- Carries the driven shaft of a wet scrubbing brush in two 6001 bearings (12 x 28 x 8), and keeps water out of them with a 15 x 24 x 7 shaft seal on the brush side.
- It stands on a 3 mm plate, whose face is the datum. The plate has a Ø24 hole for the shaft and three 4.5 mm holes on a radius of 18, at 120°; M4 screws come through it from outside.
- The first bearing lies against the plate.
- The hollow brush turns round the housing: Ø47 inside, and 27 mm deep at its closest.
- A belt pulls the shaft with up to 153 N, 11 mm outside the datum. Speed 1,000 rpm.
- Water, detergent and grit on the outside.
- Yearly need: 2,000.

Bearings and seal must share one axis, or the lip leaks. So I turn the piece from 6061-T6 bar, and cut mounting face, bearing seat and seal seat in one chucking.

The 28 mm bore is 16 mm deep, for both bearings side by side. The overhung belt loads the outer one with 153 × 23 / 8 = 440 N, which a 6001 carries easily. Beyond them the bore narrows to 24 mm. That step gives the bearings a 2 mm shoulder, and the narrower bore takes the seal at its far end.

The length of 25 mm leaves 2 mm to the brush at its closest. The outside, 44 mm, leaves 1.5 mm all round. It also puts the M4 threads in the middle of the wall, with 2 mm of metal on either side. They are 10 mm deep and start from the mounting face, so the brush side has no holes for water to enter.

The model, in CadQuery:

```python
"""Bearing housing."""

from math import cos, radians, sin

import cadquery as cq


def polar(r, angle):
    return (r * cos(radians(angle)), r * sin(radians(angle)))


HOUSING_D, HOUSING_L, HOUSING_THREAD, HOUSING_SCREWS = 44, 25, 10, [polar(18, a) for a in (90, 210, 330)]
BEARING_D = 28
BEARING_W = 8
SEAL_D = 24

bearing_seat = cq.Workplane("XY").circle(BEARING_D / 2).extrude(2 * BEARING_W)
screw_holes = cq.Workplane("XY").pushPoints(HOUSING_SCREWS).circle(4 / 2).extrude(HOUSING_THREAD)

housing = (
    cq.Workplane("XY")
    .circle(HOUSING_D / 2)
    .circle(SEAL_D / 2)
    .extrude(HOUSING_L)
    .cut(bearing_seat)
    .faces("<Z or >Z")
    .edges()
    .chamfer(0.5)
    .cut(screw_holes)
)

result = housing
```
